Two quarter-turn valve plugs stand in the top of a grinder's hydraulic block, and each needs a cover that keeps it in its 20 mm bore against 14 bar, or 1.4 x 314 mm² = 440 N, and limits its swing to 90°. From the block's top face and the plug's axis: the plug's 14 mm neck passes upward, M4 threads lie 21 mm to each side, square to the middle of the swing, and a 31 mm hub turns with the plug from 8.5 mm upward. A 4 mm pin under the hub, at a radius of 11.25 mm, reaches down to 3.5 mm above the face; a hand with 50 N on a knob 91 mm out presses it sideways with 404 N. Dust settles here, and 120 covers are needed a year.

The cover has to be both a lid and a stop, so it is a turned disc, 54 mm across and 8 mm thick, with a curved slot milled in its top. That thickness leaves 0.5 mm under the turning hub.

- **Stop:** the slot is 5 mm wide and 5.5 mm deep, on the pin's radius. Its round ends are placed so that the 4 mm pin halts at 45° to each side. The pin bears over 4.5 mm of height: 404 / (4 x 4.5) = 22 N/mm². The slot's floor lies 1 mm below the pin.
- **Lid:** the 14 mm bore guides the neck, and the ring round it covers the plug's shoulder.
- **Screws:** two M4 screws carry 440 / (2 x 8.8 mm²) = 25 N/mm². Their heads are sunk in 8 mm recesses, which begin 1.5 mm outside the hub, so a key reaches them with the hub in place.

Free-cutting steel suits the turning, and the part is blackened.

CAD program (build123d, mm):

```python
"""Valve gland."""

import math
from functools import cache
from build123d import *

ADD = Mode.ADD
CUT = Mode.SUBTRACT
STANDING = (Align.CENTER, Align.CENTER, Align.MIN)
CLEARANCE = {3: 3.4, 4: 4.5, 5: 5.5, 6: 6.6, 8: 9, 10: 11, 12: 13.5}


def circle_of(count, diameter, z, start=45):
    return [Rot(0, 0, start + k * 360 / count) * Pos(diameter / 2, 0, z) for k in range(count)]


VALVE_SWING = 90
PLUG_NECK = 14
GLAND_HIGH = 8
GLAND_SCREWS = circle_of(2, 42, GLAND_HIGH - 4.5, 90)
STOP_PIN, STOP_PIN_R, STOP_SLOT, STOP_SLOT_DEEP = (4, 12), 11.25, 5, 5.5  # a pin under the hub runs in a slot of the gland
STOP_SLOT_ANGLE = VALVE_SWING / 2 - math.degrees((STOP_SLOT - STOP_PIN[0]) / 2 / STOP_PIN_R)


def outline(plane, corners):
    """A closed outline through corners (u, v) or (u, v, radius)."""
    with BuildSketch(plane) as sketch:
        Polygon(*[c[:2] for c in corners], align=None)
        for u, v, radius in (c for c in corners if len(c) == 3 and c[2]):
            fillet(sketch.vertices().sort_by_distance((u, v, 0))[0], radius)
    return sketch.sketch


def rounds(d, zs, places=(Location(),), mode=ADD):
    """A cylinder along the z of each place."""
    with Locations(*[p * Pos(0, 0, min(zs)) for p in places]):
        Cylinder(d / 2, abs(zs[1] - zs[0]), align=STANDING, mode=mode)


def bore(d, zs, places=(Location(),)):
    rounds(d, zs, places, CUT)


def holes(places, d, depth):
    """Holes that start at screws' seats."""
    bore(d, (-depth, 0), places)


def turned(profile, mode=ADD, place=Location()):
    """A profile (r, z) or (r, z, radius), revolved about the z of place."""
    revolve(place * outline(Plane.XZ, profile), Axis.Z.located(place), mode=mode)


@cache
def make_valve_gland():
    with BuildPart() as gland:
        turned([(PLUG_NECK / 2, 0), (27, 0), (27, GLAND_HIGH, 1), (PLUG_NECK / 2, GLAND_HIGH)])
        holes(GLAND_SCREWS, CLEARANCE[4], GLAND_HIGH)
        bore(8, (0, GLAND_HIGH), GLAND_SCREWS)
        with BuildSketch(Plane.XY.offset(GLAND_HIGH)):
            SlotArc(Edge.make_circle(STOP_PIN_R, start_angle=-STOP_SLOT_ANGLE, end_angle=STOP_SLOT_ANGLE), STOP_SLOT)
        extrude(amount=-STOP_SLOT_DEEP, mode=CUT)
    return gland.part


result = make_valve_gland()
```
